Datum: joint face with the bobbin cup, forward positive; x and y from the shaft.
- Closes a cup in which a 12 mm magnet rotor turns in silicone fluid, guides the rotor's shaft, and carries the movement on a frame.
- Cup: bore 13 mm; radial slot 2.05 x 1.75 at (-6.9, 6.9) for a key; its own 1.65 mm key, 1.5 long, at (6.9, -6.9).
- Shaft 1.5 mm. The rotor's front face is at -1.0 and may move 0.2 forward.
- Two coils are wound crosswise over cup and lid, each 9.4 wide and 3 thick, on a core 15 mm square.
- Frame plate: from 7.8 to 9.8, with a 3.6 mm centre hole; 2.2 mm screws at (-6.9, -6.9) and (6.9, 6.9) enter 4.5 mm.
- A steel shield of 26.8 mm bore surrounds it all.
- -20 to +85 °C. Yearly need: 3,000.

The lid must hold the shaft true to the cup while wire is wound over both. Glass-filled polyester is stiff and keeps its size when warm.

A 12.9 mm spigot centres the lid in the cup, so the peg only has to stop it turning; its radial slot leaves room toward the middle. The cup's own peg goes into a clear 2.05 mm hole.

The core plate is 15 mm square and 1.2 mm thick. Four corner posts rise 6.6 mm from it. The two coils stack to 6 mm, so they clear the frame by 0.6 mm, and the posts' flanks guide the wire. They stay within 23.8 mm, inside the shield. Two of the posts take the screws.

A central sleeve runs forward into the frame's hole. Its bore is 1.7 mm at the tip and widens inward, so the shaft bears far from the rotor. At the back the sleeve stands 0.2 mm proud of the spigot, and stops the rotor on a small face with little friction.

The part in CadQuery (millimetres):

```python
"""Bobbin lid."""

import math

import cadquery as cq

DRAFT = 0.6
SLIP = 0.1
SMALL_PILOT = 1.75
PLATE_T = 2
BEARING_D = 1.7
THRUST_H = 0.2
CORE_W = 15
LID_T = 1.2
CAVITY_D = 13
SPIGOT_H = 0.6
BOBBIN_D = 23.8
POST_AT = 6.9
POST_H = 6.6
SLEEVE_D = 3.4
PEG_D = 1.65
PEG_H = 1.5
PEG_PLAY = 0.4  # the lid's spigot centres it, so the pegs have room toward the middle
COIL_W = 9.4
POSTS = [(x, y) for x in (-POST_AT, POST_AT) for y in (-POST_AT, POST_AT)]


def bobbin_blank(core_h):
    """A square core and four corner posts, between which the coils lie."""
    near = COIL_W / 2
    far = math.sqrt((BOBBIN_D / 2) ** 2 - near**2)
    mid = BOBBIN_D / 2 * math.sqrt(0.5)
    post = (
        cq.Workplane("XY")
        .moveTo(near, near)
        .lineTo(far, near)
        .threePointArc((mid, mid), (near, far))
        .close()
        .extrude(core_h + POST_H, taper=DRAFT)
    )
    blank = cq.Workplane("XY").rect(CORE_W, CORE_W).extrude(core_h, taper=DRAFT)
    for turn in (0, 90, 180, 270):
        blank = blank.union(post.rotate((0, 0, 0), (0, 0, 1), turn))
    return blank


spigot = cq.Workplane("XY").circle((CAVITY_D - SLIP) / 2).extrude(-SPIGOT_H)
stop = cq.Workplane("XY").circle(SLEEVE_D / 2).extrude(-SPIGOT_H - THRUST_H)  # the rotor's forward stop
peg = cq.Workplane("XY").pushPoints([POSTS[1]]).circle(PEG_D / 2).extrude(-PEG_H)
sleeve = (
    cq.Workplane("XY", origin=(0, 0, LID_T))
    .circle(SLEEVE_D / 2 + 0.05)
    .extrude(POST_H + PLATE_T / 2, taper=DRAFT)
)
bore = (  # the shaft bears at the sleeve's tip
    cq.Workplane("XY", origin=(0, 0, LID_T + POST_H + PLATE_T / 2))
    .workplane(invert=True)
    .circle(BEARING_D / 2)
    .extrude(LID_T + POST_H + PLATE_T, taper=-DRAFT)
)

lid = bobbin_blank(LID_T).union(spigot).union(stop).union(peg).union(sleeve).cut(bore)

post_tops = cq.Workplane("XY", origin=(0, 0, LID_T + POST_H))
lid = lid.copyWorkplane(post_tops).pushPoints(POSTS).hole(SMALL_PILOT, POST_H)
lid = lid.copyWorkplane(post_tops).pushPoints([POSTS[2]]).hole(PEG_D + PEG_PLAY)  # clears the cup's peg

result = lid
```
